Each phone clamp has two of these jaws, 400,000 a year. They fold flat for carrying and swing up 90° to hold the phone's long edges.

Datum: the pin axis, jaw folded. Length runs along the clamp, height toward the phone's side.

- Pin: coiled spring pin 2.5 x 32. It stays fast in the jaw and turns in the clamp's rails.
- Channel: 19.5 wide, floor 2.6 below the pin, with tracks beyond 6.4 each side that are 3.35 below it. The clamp's face is 2.9 above the pin. Round the pin the floor is cut right through, from the stop wall to 5.7 past the pin, so that the jaw's round end can turn.
- Stop for the open jaw: a wall across the channel, 2.7 behind the pin.
- Silicone pad on the underside, which faces the phone when open: 18 wide, 2.25 thick, from 3.2 to 15.9 along. It has four 2.8 mm studs, 4.5 each side, at 6.5 and 12.5.
- Phones up to 12 thick rest on the clamp's face and must not slip out forward.
- Grip: up to 23 N.

The plate is 2.7 mm thick, so folded it lies 0.2 under the clamp's face, and open its back meets the stop wall squarely. It is 19.3 wide, 0.1 clear of each rail. That is why the ABS moulding is gated at the tip.

At 18.5 long, the open jaw leaves 13.2 mm between clamp face and lip, enough for a 12 mm phone. The lip reaches 3.35 below the pin, 1.1 past the pad, and so hooks over the phone's edge. It is cut away for 13.2 mm in the middle: a fingernail lifts the jaw there, and the two ends left fold into the tracks.

The pin hole is 2.46, tight on the pin. Four 2.5 mm holes grip the pad's studs.

With 23 N at the middle of the phone's edge, 8.9 from the pin, the plate bends over the stop wall's rim, 6 lower, at about 6 MPa (138 N mm on 19.3 x 2.7). That leaves room for a recess 0.6 deep in the back.

The model, in FreeCAD:

```python
"""Jaw. Its origin is on its pin; it lies folded."""

import math
import FreeCAD as App
import Part
from FreeCAD import Vector

channel_half = 9.75
jaw_y = 4.6
jaw_r = 2.7
jaw_len = 18.5
jaw_lip = 2
lip_in_x, lip_floor = 6.6, 1.25  # the folded jaws' lips lie in tracks of the floor
pad_stud_d, pad_studs = 2.8, [(x, z) for x in (-4.5, 4.5) for z in (6.5, 12.5)]
jaw_pin_d = 2.5
pin_grip = 0.04


def tan(degrees):
    return math.tan(math.radians(degrees))


def panel(y, x0, x1, z0, z1, r):
    """A rectangular wire between these limits, with corners of radius r."""
    arcs = []
    for x, z, start in (
        (x1 - r, z1 - r, 0),
        (x0 + r, z1 - r, 90),
        (x0 + r, z0 + r, 180),
        (x1 - r, z0 + r, 270),
    ):
        angles = [math.radians(start + a) for a in (0, 45, 90)]
        arcs.append([Vector(x + r * math.cos(a), y, z + r * math.sin(a)) for a in angles])
    edges = []
    for i, points in enumerate(arcs):
        edges.append(Part.Arc(*points).toShape())
        edges.append(Part.LineSegment(points[2], arcs[(i + 1) % 4][0]).toShape())
    return Part.Wire(edges)


half, lip = channel_half - 0.1, lip_floor - jaw_y

outline = Part.makePolygon([Vector(-half, y, z) for y, z in (
    (jaw_r, 0),
    (jaw_r, jaw_len - 1),
    (jaw_r - 1, jaw_len),
    (lip, jaw_len),
    (lip, jaw_len - jaw_lip + 0.6),
    (0, jaw_len - jaw_lip - 0.4),
    (0, jaw_r),
)])
knuckle = Part.Arc(Vector(-half, 0, jaw_r), Vector(-half, -jaw_r, 0), Vector(-half, jaw_r, 0)).toShape()
profile = Part.Face(Part.Wire(outline.Edges + [knuckle]))
part = profile.extrude(Vector(2 * half, 0, 0))

# nail room in the lip
part = part.cut(Part.makeBox(2 * lip_in_x, 4, 5, Vector(-lip_in_x, -4.4, jaw_len - 4)))

depth = 0.6
inset = depth * tan(20)
pocket = Part.makeLoft([
    panel(jaw_r, -7, 7, 4, jaw_len - 3.5, 1.5),
    panel(jaw_r - depth, -7 + inset, 7 - inset, 4 + inset, jaw_len - 3.5 - inset, 1.5 - inset),
], True, True)
part = part.cut(pocket)

part = part.cut(Part.makeCylinder((jaw_pin_d - pin_grip) / 2, 2 * half, Vector(-half, 0, 0), Vector(1, 0, 0)))
for x, z in pad_studs:
    part = part.cut(Part.makeCylinder((pad_stud_d - 0.3) / 2, jaw_r, Vector(x, 0, z), Vector(0, 1, 0)))

result = part
Part.show(result)
```
